A whip aerial stands on the thin, curved crown of a drone's pod, and a 20 N knock at its tip, 375 mm above its nut, must not crack the crown. Design the backing under it, 60 a year, for the dry inside of the pod. Distances run outboard from the boat's middle, aft, and up from the keel line. The aerial's socket comes down at 143 outboard, 5 aft: a 16 mm thread with a flat 7 mm from its axis, on the inboard side, and a nut 22 mm across flats and 4 mm high. Round it, a 28 mm spigot passes through the crown and ends at height 322. The crown's underside lies at about 325 there and falls outboard and aft. A 12 mm aluminium spar has its rear face at 24 ahead, and the pod's end rib has its inner face at 166 outboard.

The knock makes 20 x 0.375 = 7.5 N·m, which should go into spar and rib. I fill the corner between them with a block, 118 to 166 mm outboard and from the spar to 24 mm aft, bonded to both and to the crown. Across its 48 mm the moment is a couple of about 160 N, little for bonded faces of several hundred square millimetres.

Its top has to follow the crown's curve, so it is printed in PA12. In the dry it needs no paint.

The nut pulls on a web that starts at height 316. Inboard and ahead it reaches 321.5 and is 5.5 mm thick. Outboard and aft the crown comes down lower and thins it, to about 3.5 mm at the nut's edge, 2 mm at the rim of the bore above and 1 mm at the edge of the recess below. If the whole 7.5 N·m hangs on the nut's 22 mm, its edge pulls with 340 N, 3.3 mm inside that rim, and the web bends most at the rim. Were it 2 mm thick along a third of the rim, 30 mm, that would make 340 x 3.3 x 6 / (30 x 2²) = 56 MPa, more than the 48 MPa or so that PA12 bears. But only its lowest point is so thin: 30° to either side it has about 2.8 mm, and 60° to either side about 5 mm. The square of its thickness is then 10 mm² on average, and the stress 340 x 3.3 x 6 / (30 x 10) = 22 MPa, about half of what PA12 bears. The bore above the web is 28.5 mm wide and goes 0.5 mm deeper than the spigot's end, so the nut draws the block up against the crown and not against the spigot. The socket's hole has the flat, so the aerial can be tightened from above. A 32 mm recess below gives a socket spanner, about 30 mm outside, room round the nut. The nut lies 2 mm inside the recess, so a flat spanner does not reach it.

The part in CadQuery (millimetres):

```python
"""Starboard doubler."""

import math
import cadquery as cq

WALL = 3
BOND = 0.15  # glue line
FIT = 0.5  # between shells that come apart
DRAFT = 0.045  # lean of a formed shell at its seam
POD_SEAM_Z, ROOT_X, ROOT_GAP = 290, 178, 0.5
POD_FULL = (2.15, 3)  # fullness of crown and belly; 2 is an ellipse
POD_ROWS = [(0, -422, 120, 372, 260), (44, -413, 114, 370, 260), (89, -375, 95, 362, 260), (133, -306, 67, 345, 262),
            (ROOT_X - ROOT_GAP, -238, 44, 324, 266)]
HINGE_YS = (-150, -30)
SPAR_T = 12
SHOULDER_X = 166
AERIAL_X = 143
AERIAL_Y = 5
AERIAL_Z = 338
SEATS = {"aerial": (AERIAL_X, AERIAL_Y, 37, AERIAL_Z, 28, 322)}
N_SHANK = (16, 7)
N_NUT = (22, 4)
DOUBLER_X, DOUBLER_Y, DOUBLER_Z, AERIAL_NUT_Z = 118, 24, 310, 316  # under each aerial
UP = (0, 0, 1)


def between(rows, steps=2):
    """More rows, on smooth curves through the given ones."""
    rows = [[2 * a - b for a, b in zip(rows[0], rows[1])], *rows, [2 * a - b for a, b in zip(rows[-1], rows[-2])]]
    return [[b + t * (c - a + t * (2 * a - 5 * b + 4 * c - d + t * (3 * (b - c) + d - a))) / 2 for a, b, c, d in zip(*rows[k:k + 4])]
            for k in range(len(rows) - 3) for t in (i / steps for i in range(steps))] + [list(rows[-2])]


def oval(start, end, above, below, full, lean=0.0, count=20):
    """Points (along, across) round a section, from its end over the top; both halves lean in by the draft."""
    points = []
    for k in range(2 * count):
        c, s = math.cos(k * math.pi / count), math.sin(k * math.pi / count)
        high, power = (above, full[0]) if k < count else (below, full[1])
        r = (abs(c) ** power + abs(s) ** power) ** (-1 / power)
        points.append(((start + end) / 2 + ((end - start) / 2 - lean * high * r * abs(s)) * r * c, high * r * s))
    return points


def inset(rings, depth):
    """The sections of the surface that lies depth inside a skin, each in its own plane."""
    moved, n = [], len(rings[0])
    rings = [[p * 3 - q * 3 + r for p, q, r in zip(*rings[:3])], *rings, [p * 3 - q * 3 + r for p, q, r in zip(*rings[:-4:-1])]]
    for before, ring, after in zip(rings, rings[1:], rings[2:]):
        middle = (ring[0] + ring[n // 2]) * 0.5
        plane = (ring[0] - middle).cross(ring[n // 4] - middle)
        moved.append([])
        for j, point in enumerate(ring):
            along = after[j] - before[j]
            normal = (cq.Vector(UP) if j % (n // 2) == 0 else ring[(j + 1) % n] - ring[j - 1]).cross(along).normalized()
            outward = (normal - plane * (normal.dot(plane) / plane.dot(plane))).dot(point - middle)
            step = normal * math.copysign(depth, outward)
            moved[-1].append(point - step + along * (step.dot(plane) / along.dot(plane)))
    return moved


def arch(ring, side):
    """The upper (1) or lower (-1) half of a section."""
    n = len(ring) // 2
    ring = ring if side > 0 else ring[n:] + ring[:n]
    return cq.Edge.makeSpline(ring[:n + 1], parameters=list(range(n + 1)), scale=False)


def skin(rings):
    return cq.Solid.makeLoft([cq.Wire.assembleEdges([arch(ring, 1), arch(ring, -1)]) for ring in rings])


def pod_rings():
    rows = between([(-row[0], *row[1:]) for row in POD_ROWS[:0:-1]] + POD_ROWS, 3)
    return [[cq.Vector(x, u, POD_SEAM_Z + v) for u, v in oval(nose, tail, crown - POD_SEAM_Z, POD_SEAM_Z - belly, POD_FULL, DRAFT)]
            for x, nose, tail, crown, belly in rows]


def pod_body(depth):
    return cq.Workplane(obj=skin(inset(pod_rings(), depth)))


def block(xs, ys, zs):
    return cq.Workplane("XY", origin=(xs[0], ys[0], zs[0])).box(xs[1] - xs[0], ys[1] - ys[0], zs[1] - zs[0], centered=False)


def rod(d, start, length):
    return cq.Workplane("XY", origin=start).circle(d / 2).extrude(length)


def socket_hole(x, y, shank, play=0.15):
    """A D-hole for a bulkhead socket, its flat toward the boat's middle."""
    r, flat = shank[0] / 2 + play, shank[1] + play
    half = math.sqrt(r ** 2 - flat ** 2)
    return (
        cq.Workplane("XY", origin=(x, y, DOUBLER_Z - 10))
        .moveTo(-flat, -half)
        .threePointArc((r, 0), (-flat, half))
        .close()
        .extrude(100)
    )


def doubler():
    """The aerial's nut draws it up under the crown. It is bonded to the rear spar and the shoulder, which take a push on the aerial."""
    x, y, _, _, spigot, end = SEATS["aerial"]
    return (
        block((DOUBLER_X, SHOULDER_X - BOND), (HINGE_YS[1] + SPAR_T / 2 + BOND, DOUBLER_Y), (DOUBLER_Z, 360))
        .intersect(pod_body(WALL + BOND))
        .cut(socket_hole(x, y, N_SHANK))
        .cut(rod(spigot + 0.5, (x, y, end - FIT), 30))
        .cut(rod(N_NUT[0] + 10, (x, y, AERIAL_NUT_Z), -10))
    )


piece = doubler()

result = piece.mirror("YZ")
```
